- Top of a small wheel fork in a drone's sprung nose leg: it joins two side plates, a piston and two guide screws.
- Datum: the piston's axis, upright. The piston is a hardened 10 mm pin that must stay fixed in this part.
- Guide screws: M5 threads, 14.5 mm left and right of the axis.
- Side plates: 3 mm thick, with their inner faces 40 mm apart; each has two 3.4 mm holes, 7 mm ahead of and behind the axis and 5 mm above this part's underside.
- The wheel is 78 mm across and 32 wide. Its axle lies 8 mm behind the piston's axis and 44 mm below this part's underside.
- Load: up to 500 N upward at the axle in a hard landing.
- Required: 100 a year.

A block of 40 x 22 x 10 mm does it: its width sets the side plates' spacing, and the tyre turns 5 mm below it. I mill it from 7075, since threads this short need a strong alloy.

The piston's hole is reamed to 9.97 mm for a press fit, so no screw is needed on the axis. The two M5 threads go right through, with 7 mm of metal between each and the piston.

Each side face has two M3 threads, 6.5 mm deep. At 7 mm from the middle they pass beside the M5 holes with 3 mm between.

Half of the 500 N comes up each plate, 8 mm off the axis. The worse screw then takes 125 + 250 x 8 / 14 = 268 N, or about 54 MPa over a stress area of 5 mm².

The model, in build123d:

```python
"""Fork crown."""

from build123d import *

def drill(points, d, z0, z1):
    """Upright holes from z0 to z1, to be subtracted."""
    return [Solid.make_cylinder(d / 2, abs(z1 - z0), Plane((x, y, min(z0, z1)))) for x, y in points]


UP = (Align.CENTER, Align.CENTER, Align.MIN)
TO_X = Rot(0, 90, 0)
TO_MINUS_X = Rot(0, -90, 0)
PITCH = {2.5: 0.45, 3: 0.5, 4: 0.7, 5: 0.8, 6: 1, 10: 0.75, 36: 1}  # thread pitch by size: coarse, but fine for 10 and 36


def turned(*profile):
    """A solid of revolution about z, from (radius, z) corners."""
    with BuildPart() as part:
        with BuildSketch(Plane.XZ):
            Polygon(*profile, align=None)
        revolve(axis=Axis.Z)
    return part.part


def tap_hole(size, depth):
    """A blind tapped hole along +z, with its core hole three pitches deeper."""
    core, floor = (size - PITCH[size]) / 2, depth + 3 * PITCH[size]
    return turned((0, 0), (size / 2, 0), (size / 2, depth), (core, depth), (core, floor), (0, floor + 0.6 * core))


FORK_W = 40
CROWN_T = 10
CROWN_L = 22
GUIDE_X = 14.5
PISTON_D = 10
CROWN_BORE = PISTON_D - 0.03
FORK_THREAD = 6.5
FORK_SCREWS = (-7, 7)

with BuildPart() as crown:
    Box(FORK_W, CROWN_L, CROWN_T, align=UP)
    add(drill([(0, 0)], CROWN_BORE, 0, CROWN_T) + drill([(-GUIDE_X, 0), (GUIDE_X, 0)], 5, 0, CROWN_T), mode=Mode.SUBTRACT)
    add([Pos(k * FORK_W / 2, y, CROWN_T / 2) * way * tap_hole(3, FORK_THREAD) for k, way in ((-1, TO_X), (1, TO_MINUS_X)) for y in FORK_SCREWS], mode=Mode.SUBTRACT)

result = crown.part
```
